A pair of identical pistons face each other in a 54 mm bore, one turned 180 degrees about the shaft between them; 20,000 a year. Datum: centre of the crown's outer face, Z inward.

- Seal: band of 51.6 bore, 7 wide, over a 48 x 2 O-ring, pushed on from the crown.
- Air, on either side of the head: 5.6 bar rated, 8.4 at most.
- Roller, 16.4 long, on a 5 x 32 dowel through X 16, Z 54. It pushes with up to 2,770 N: 1,890 along Z, 2,025 along X, either way.
- Lever, 15 thick, swings round the roller.
- Fixed guides: flats at X 10.35, above and below the lever.
- Two wear pads, 18.1 x 9.1 oblongs, centred at Z 50, 35° either side of X, seated 24.2 from the axis.
- M8 stop screw meets the crown's centre at Z 3.
- End cap: fully out, the shaft's axis lies at Z 71.2 and the crown stands in the cap's recess, 49.5 across at its floor at Z -1. Round the crown the cap's spigot reaches Z 5.7, and round the screw a 14 mm hub reaches Z 0.7. The screw can be set to let the piston 0.6 further out.
- Fully in, the shaft's axis lies at Z 39.1; there the two pistons must stop each other.

The head and an offset fork make a shape that would waste most of a solid block, so at 20,000 a year I die-cast it in A380, turn the head and mill the fork.

Two arms straddle the lever, 15.2 mm apart at the root and wider toward the tip by 1 degree of draft. Each holds the dowel over about 6.5 mm: 1,385 / (5 × 6.5) = 43 MPa on the casting. The arms' inner faces are milled at X 10.5, which leaves 3 mm beside the dowel. The pad pockets just overlap the dowel's ends, so the pads keep it in.

The noses reach Z 74.2 and meet the other piston's crown plate when fully in, so the open stop needs no extra part. The plate is 4 mm thick, ribbed to the arms, and 5.5 mm where the stop screw bears.

The land on the crown side is only 52.4 mm across, low enough to stretch the seal band over.

CAD program (build123d, mm):

```python
"""Piston."""

from functools import cache
from math import cos, hypot, radians, sin, tan
from build123d import *

LEAD_IN = 0.5
SMALL_LEAD_IN = 0.3
BORE_D = 54
CORE_R = 1
OPEN_ANGLE = 43  # the lever's slot from square to the bore when fully in; 47 degrees to the other side when fully out
ARM_OFFSET = 16  # roller line beside the shaft
ROLLER_Y = ARM_OFFSET * tan(radians(OPEN_ANGLE))
YOKE_T = 15
PIN_D, PIN_L, PIN_LEAD = 5, 32, 0.8  # roller pin, m6 in H7, captive between the two pads
GUIDE_FACE = 10.5  # the arms' distance from the shaft; it leaves 3 round the roller pin
CROWN_D, CROWN_H, CROWN_T = 48, 6.7, 4
SEAT_D, SEAT_DEPTH, SEAT_T, SEAT_FOOT_D = 12, 3, 5.5, 22  # where the stop screw bears
RIM_D, RIM_L, HOLLOW_D, HOLLOW_DRAFT = BORE_D - 0.6, 10, 44, 2.5
RIM_END, RIM_MID = CROWN_H + RIM_L, CROWN_H + RIM_L / 2
BAND_W, BAND_T, BAND_PLAY, LAND_D = 7, 1.2, 0.1, 52.4  # slide seal
BAND_BORE = BORE_D - 2 * BAND_T
BAND_SEAT_D = BAND_BORE - BAND_PLAY
PISTON_GROOVE_D = 48.3
PISTON_GROOVE_W = 2.7
PIN_Z, ARM_END, WEB_END, WEB_T = 54, 60.8, 37, 3
ARM_R, NOSE_R, ARM_DRAFT, PISTON_BLEND = 26.3, 21.2, 1, 0.6
ARM_FACE, FORK_GAP, FORK_W = 8.8, YOKE_T + 0.2, 32.4  # at the root
SHOE_FACE, SHOE_W = 15, 40.4  # at the root
ROOT_CORES, ROOT_CORE_D, ROOT_CORE_L = ((14, -12.8), (14, 12.8)), 6, 15
GUIDE_FROM, GUIDE_RUNOUT_D = 26.5, 12.7
RIB_Y, RIB_T, RIB_FOOT, RIB_TOP, RIB_DRAFT = 12, 3.6, -7, 22, 2
PAD_L, PAD_W, PAD_Z, PAD_ANGLE, PAD_FLOOR = 18, 9, 50, 35, 24.2  # 6 MPa on the PTFE at rated pressure
PIN_SPOT_D, PIN_MOUTH = 6.5, PIN_L / 2 - PIN_LEAD  # a flat start for the drill
CROWN_Y = PIN_Z - ROLLER_Y  # the crowns' distance from the shaft when open
NOSE_Z = 2 * CROWN_Y - CROWN_T  # the nose meets the other crown plate: the open stop
UP = (Align.CENTER, Align.CENTER, Align.MIN)


def slope(angle):
    return tan(radians(angle))


def polar(radius, angle):
    return radius * cos(radians(angle)), radius * sin(radians(angle))


def rounded_outline(corners):
    """A face from corners (x, y, radius)."""
    with BuildSketch() as outline:
        Polygon(*[corner[:2] for corner in corners], align=None)
        for x, y, radius in corners:
            if radius:
                fillet(outline.vertices().sort_by_distance((x, y, 0))[0], radius)
    return outline.sketch


def turned(profile):
    """A solid of revolution about z from points (radius, z) or (radius, z, fillet)."""
    half = rounded_outline([(*point, 0)[:3] for point in profile])
    with BuildPart() as solid:
        revolve(Plane.XZ * half, Axis.Z)
    return solid.part


def countersink(diameter, size=LEAD_IN, depth=1):
    """The 45 degree mouth of a hole, going down from z = 0."""
    mouth = diameter / 2 + size
    return turned([(0, depth), (mouth + depth, depth), (mouth - size - depth, -size - depth), (0, -size - depth)])


def root_core(stock):
    lean = slope(HOLLOW_DRAFT)
    return turned([(0, -stock), (ROOT_CORE_D / 2 + lean * stock, -stock), (ROOT_CORE_D / 2 - lean * ROOT_CORE_L, ROOT_CORE_L, 1.5 * CORE_R), (0, ROOT_CORE_L)])


@cache
def piston_casting(stock=0):
    """The piston as it leaves the die; stock lies on crown, rim and nose."""
    lean, tip = slope(ARM_DRAFT), NOSE_Z + stock
    rim, hollow = RIM_D / 2 + stock, HOLLOW_D / 2
    arm_end_r = ARM_R - lean * (ARM_END - RIM_END)
    envelope = turned([(0, CROWN_T), (hollow, CROWN_T), (ARM_R, RIM_MID), (ARM_R, RIM_END), (arm_end_r, ARM_END), (NOSE_R, ARM_END, CORE_R),
                       (NOSE_R - slope(HOLLOW_DRAFT) * (tip - ARM_END), tip), (0, tip)])
    between = turned([(0, CROWN_T), (hollow - slope(HOLLOW_DRAFT) * (RIM_END - CROWN_T), CROWN_T), (hollow, RIM_END),
                      (arm_end_r - WEB_T, WEB_END), (ARM_R, WEB_END), (ARM_R, tip), (0, tip)])
    with BuildPart() as gap:
        with BuildSketch(Plane.XY.offset(CROWN_T)):
            Rectangle(2 * BORE_D, FORK_GAP)
        extrude(amount=tip - CROWN_T, taper=-ARM_DRAFT)
        add(between, mode=Mode.INTERSECT)
    with BuildPart() as piston:
        # fork: two flat arms, each with a shoe along its outer edge, tied by a web near the head
        with BuildSketch(Plane.XY.offset(CROWN_T)) as fork:
            for face, width in ((ARM_FACE, FORK_W), (SHOE_FACE, SHOE_W)):
                with Locations((face, 0)):
                    Rectangle(BORE_D - face, width, align=(Align.MIN, Align.CENTER))
            fillet([v for v in fork.vertices() if hypot(v.X - SHOE_FACE, v.Y) < FORK_W / 2 + 0.1], CORE_R)
        extrude(amount=tip - CROWN_T, taper=ARM_DRAFT)
        # within the head the arms' roots reach out to the rim
        with BuildSketch(Plane.XY.offset(CROWN_T)), Locations((ARM_FACE, 0)):
            Rectangle(BORE_D - ARM_FACE, BORE_D, align=(Align.MIN, Align.CENTER))
        extrude(amount=RIM_END - CROWN_T, taper=ARM_DRAFT)
        add(envelope, mode=Mode.INTERSECT)
        add(gap.part, mode=Mode.SUBTRACT)
        # head
        add(turned([(0, -stock), (CROWN_D / 2 + stock / 2, -stock), (CROWN_D / 2 + stock, CROWN_H - stock, 2 * stock), (rim, CROWN_H - stock),
                    (rim - stock / 2, RIM_END), (hollow, RIM_END),
                    (hollow - slope(HOLLOW_DRAFT) * (RIM_END - CROWN_T), CROWN_T), (0, CROWN_T)]))
        # a rib from each arm onto the crown plate
        for y in (-RIB_Y, RIB_Y):
            for z, x, thick in ((CROWN_T, RIB_FOOT, RIB_T), (RIB_TOP, GUIDE_FACE, RIB_T - 2 * slope(RIB_DRAFT) * (RIB_TOP - CROWN_T))):
                with BuildSketch(Plane.XY.offset(z)), Locations((x, y)):
                    Rectangle(ARM_OFFSET - x, thick, align=(Align.MIN, Align.CENTER))
            loft(ruled=True)
        # blends along web and ribs, and all round the crown plate
        upright = [edge for edge in piston.edges() if edge.bounding_box().size.Z > RIM_L / 2 and (edge @ 0.5).Z < WEB_END]
        fillet([edge for edge in upright if ARM_FACE < (edge @ 0.5).X < hollow
                and (abs((edge @ 0.5).Y) < RIB_Y + RIB_T / 2 or (edge @ 0.5).Z < RIM_END)], CORE_R)
        floor = piston.faces().filter_by(Plane.XY).filter_by_position(Axis.Z, CROWN_T - 0.01, CROWN_T + 0.01)
        fillet([edge for face in floor for edge in face.edges()], PISTON_BLEND)
        # seat for the stop screw, backed by a low cone
        add(turned([(0, CROWN_T), (SEAT_FOOT_D / 2, CROWN_T), (SEAT_D / 2, SEAT_DEPTH + SEAT_T), (0, SEAT_DEPTH + SEAT_T)]))
        add(turned([(0, -stock), (SEAT_D / 2 + SEAT_DEPTH + stock, -stock), (SEAT_D / 2, SEAT_DEPTH, CORE_R), (0, SEAT_DEPTH)]), mode=Mode.SUBTRACT)
        # both roots are cored from the crown
        with Locations(*ROOT_CORES):
            add(root_core(stock), mode=Mode.SUBTRACT)
    return piston.part


def pad_seats():
    """The floors of the two pad pockets, looking outward."""
    return [Plane((*polar(PAD_FLOOR, angle), PAD_Z), x_dir=(0, 0, 1), z_dir=polar(1, angle)) for angle in (-PAD_ANGLE, PAD_ANGLE)]


casting, rim = piston_casting(), RIM_D / 2
with BuildPart() as piston:
    add(casting)
    # seat of the slide seal, and the O-ring's groove under it
    for width, root in ((BAND_W + BAND_PLAY, BAND_SEAT_D), (PISTON_GROOVE_W, PISTON_GROOVE_D)):
        with BuildSketch(Plane.XY.offset(RIM_MID)):
            Circle(BORE_D)
            Circle(root / 2, mode=Mode.SUBTRACT)
        extrude(amount=width / 2, both=True, mode=Mode.SUBTRACT)
    # lead-in for the bore, and the low land over which the slide seal is stretched
    add(turned([(ARM_R, RIM_END), (rim, RIM_END - (rim - ARM_R)), (rim, RIM_END)]), mode=Mode.SUBTRACT)
    add(turned([(LAND_D / 2 - LEAD_IN, CROWN_H), (rim, CROWN_H), (rim, RIM_MID), (LAND_D / 2, RIM_MID), (LAND_D / 2, CROWN_H + LEAD_IN)]), mode=Mode.SUBTRACT)
    # face that slides on the guides, with a lead-in at the nose
    with BuildSketch(Plane.XZ), Locations((GUIDE_FACE - GUIDE_RUNOUT_D / 2, GUIDE_FROM + NOSE_Z / 2)):
        SlotCenterToCenter(NOSE_Z, GUIDE_RUNOUT_D, rotation=90)
    extrude(amount=FORK_W, both=True, mode=Mode.SUBTRACT)
    with BuildSketch(Plane.XZ), Locations((GUIDE_FACE, NOSE_Z)):
        RegularPolygon(LEAD_IN, 4)
    extrude(amount=FORK_W, both=True, mode=Mode.SUBTRACT)
    # seat of the roller pin, and the pad pockets, which overlap its ends
    with Locations(Plane.XZ), Locations((ARM_OFFSET, PIN_Z)):
        Hole(PIN_D / 2)
    with Locations(Pos(ARM_OFFSET, PIN_MOUTH, PIN_Z) * Rot(X=-90)):
        Cylinder(PIN_SPOT_D / 2, PIN_SPOT_D, align=UP, mode=Mode.SUBTRACT)
        add(countersink(PIN_D, SMALL_LEAD_IN, depth=SMALL_LEAD_IN), mode=Mode.SUBTRACT)
    with BuildSketch(*pad_seats()):
        SlotOverall(PAD_L, PAD_W)
    extrude(amount=PAD_W, mode=Mode.SUBTRACT)

result = piston.part
```
